A slow, ironless wind generator has a flat resin stator with eighteen of these coils in a ring. Magnet discs pass on both sides.

The magnets are 80 mm long radially and 40 mm wide, centred on a 230 mm radius, with 24 poles to a disc. At rated speed the field alternates at 40 Hz, and we expect about 1.8 mWb to link a coil. Each coil should give about 41 V unloaded and carry 7.2 A without end.

Each coil has a 20° sector to itself. The stator runs from 110 to 303 mm radius and is 22 mm thick, with 2 mm of resin wanted over each face of the copper. Leave at least 10 mm at the outer edge for connecting wires. Cooling is by air over the faces. 5,400 a year.

Voltage fixes the turns: 4.44 x 40 Hz x 1.8 mWb gives 0.32 V a turn, so 130 turns give 41.6 V. The flux is an estimate, so the first stator must confirm it.

The resin leaves 18 mm of thickness. The opening is 80 mm long, the same as the magnets, and follows the sector: about 21 mm wide at the inner end and 50 mm at the outer. That leaves room for 21.5 mm wide legs and 2 mm between neighbouring coils. The outer edge ends at 291.5 mm radius, 11.5 mm inside the rim.

Enamelled wire of 1.6 mm carries 3.6 A/mm², which suits air cooling through resin. The copper fills 261 of the leg's 387 mm², or 68%. That is tight, so the turns must be laid in order on a former and not wound at random. The opening's corners have a 6 mm radius, which the wire follows without kinking.

CAD program (build123d, mm):

```python
"""Coil."""

import functools
import math
from build123d import *

MAGNET_R = 230
MAGNET_L = 80
COILS = 18
COIL_LEG = 21.5
COIL_T = 18


def outline(points):
    """A closed outline of straight lines in the XY plane."""
    with BuildSketch() as sketch:
        with BuildLine():
            Polyline(*points, close=True)
        make_face()
    return sketch.sketch


@functools.cache
def make_coil():
    half = math.pi / COILS
    corners = [(x, x * math.tan(half) - (COIL_LEG + 1) / math.cos(half)) for x in (MAGNET_R - MAGNET_L / 2, MAGNET_R + MAGNET_L / 2)]
    with BuildSketch() as eye:
        add(outline([*corners, *[(x, -y) for x, y in corners[::-1]]]))
        fillet(eye.vertices(), 6)
    with BuildPart() as part:
        with BuildSketch():
            add(eye.sketch)
            offset(amount=COIL_LEG)
            add(eye.sketch, mode=Mode.SUBTRACT)
        extrude(amount=COIL_T / 2, both=True)
    return part.part


result = make_coil()
```
